The tail rotor of a small helicopter sits far behind the frame, and this part carries it. It fits between two shoulders 1,281 mm apart. From its front end, a saddle holds it at 198 mm, two brace rods meet it at 739 mm, and the tail rotor's axis lies at 1,308 mm. Sockets, plugs and clamps will be bored to suit. At each end, two M4 screws come in from the top, 14 and 23 mm from the end. A drive shaft runs inside on bearings of 24 mm outside diameter, which need at least 5 mm of rubber all round. The tail rotor pushes sideways with up to 60 N and may move 8 mm. Weight this far back is costly. 300 a year.

Stiffness sideways for the least weight means a thin round tube as wide as is practical. The bearings with their rubber already ask for 34 mm inside.

I take drawn 6061 tube of 40 mm with a 1 mm wall, sawn to 1,281 mm: 424 g. From the braces to the tail rotor is 569 mm, so 60 N bends it with 34 N m, or 29 MPa. The end moves about 4 mm if saddle and braces are taken as rigid. A 30 mm tube of the same wall would move 9.5 mm and couldn't hold the bearings. Doubling the wall would add 400 g.

The only holes are two of 4.5 mm near each end, through the top wall alone, drilled in a jig. Between them the tube stays whole, and everything else is clamped on.

The model, in CadQuery:

```python
"""Boom. It runs along z from its front end at z = 0, and its top faces +x."""

import cadquery as cq

CLEAR = {3: 3.4, 4: 4.5, 5: 5.5, 6: 6.6}
MODULE = 1.5
PINION_TEETH = 20
GEAR_TEETH = 72
SHAFT_X = MODULE * (PINION_TEETH + GEAR_TEETH) / 2
PINION_BACK = 30
MITRE_BACK = 24
BOOM_D = 40
BOOM_WALL = 1
TAIL_X = 1410
QUILL_FLANGE = 3
QUILL_SCREWS = (17, 26)
QUILL_X = (SHAFT_X + PINION_BACK, TAIL_X - MITRE_BACK)

length = QUILL_X[1] - QUILL_X[0] - 2 * QUILL_FLANGE
stations = [z for s in QUILL_SCREWS for z in (s - QUILL_FLANGE, length - s + QUILL_FLANGE)]

boom = (
    cq.Workplane("XY")
    .circle(BOOM_D / 2)
    .circle(BOOM_D / 2 - BOOM_WALL)
    .extrude(length)
    .copyWorkplane(cq.Workplane("YZ", origin=(BOOM_D / 2, 0, 0)))
    .pushPoints([(0, z) for z in stations])
    .hole(CLEAR[4], 4)
)

result = boom
```
